In each of a cleaning robot's six obstacle sensors, an infrared lamp and a light receiver stand side by side on a board, 5.6 mm apart between centres, behind a dark window that reflects part of the lamp's light straight back. This part must block that short path from the board's face to the window's inner face, 6.6 mm away at mid-height, through a hole 10 mm high in the guard. The window leans 3.7 degrees, so the gap widens downward. It carries no load, sees only vibration and household dust, and 300,000 are needed a year.

A light barrier only works if it touches both faces, and the gap varies with the window's moulded posts and the seat of the board screwed to them. Soft foam takes up that variation where a rigid rib would leave a slit or push on the window.

The piece is 8 mm long, 1.4 mm more than the gap at mid-height. The window's lean adds 0.17 mm to the gap at the piece's lower edge, and die-cut foam varies by some 0.4 mm in length, so a piece only 0.1 mm longer than the gap could leave a slit at the window. At 8 mm the window squeezes the foam by 1.4 mm, or 18%. The lean and a short cut take 0.57 mm of that, and 0.83 mm is left for the variation of posts and board. It is 5.2 mm wide, which passes the 10 mm hole. At 3 mm thick it leaves 1.3 mm to the centre of lamp and receiver on either side.

It is cut from 3 mm sheet with a steel-rule die, in a plain rectangle with 0.5 mm corners, and glued to the board before the board goes in.

The part in build123d (millimetres):

```python
"""Sensor blind."""

from math import hypot
from build123d import *

def facing_up(face):
    return face if face.normal_at().Z > 0 else -face


def rounded(face, r, near):
    return face.fillet_2d(r, [min(face.vertices(), key=lambda v: hypot(v.X - p[0], v.Y - p[1])) for p in near])


def outline(*points):
    """A polygon; a point's third number rounds that corner."""
    face = Face(Wire.make_polygon([p[:2] for p in points]))
    for p in points:
        if len(p) > 2 and p[2]:
            face = rounded(face, p[2], [p])
    return facing_up(face)


def rect(x0, x1, y0, y1, r=0):
    return outline((x0, y0, r), (x1, y0, r), (x1, y1, r), (x0, y1, r))


def prism(face, start, end, taper=0, along="z"):
    """The face drawn from start to end, narrowing by taper degrees. Along x it is sketched in (y, z), along y in (x, z)."""
    plane, way = {"x": (Plane.YZ, 1), "y": (Plane.XZ, -1), "z": (Plane.XY, 1)}[along]
    solid = Solid.extrude(face, (0, 0, way * (end - start)))
    if taper:
        sides = [f for f in solid.faces() if abs(f.normal_at().Z) < 0.5]
        solid = solid.draft(sides, Plane((0, 0, 0), z_dir=(0, 0, way * (end - start))), taper)
    return plane.location * Pos(0, 0, way * start) * solid


def prisms(faces, *sizes, **words):
    return [prism(f, *sizes, **words) for f in (faces if isinstance(faces, list) else [faces])]


def pad(faces, *sizes, **words):
    add(prisms(faces, *sizes, **words))


with BuildPart() as blind:
    pad(rect(0, 8, -2.6, 2.6, 0.5), -1.5, 1.5)  # as cut; the window squeezes it to 6.6

result = blind.part
```
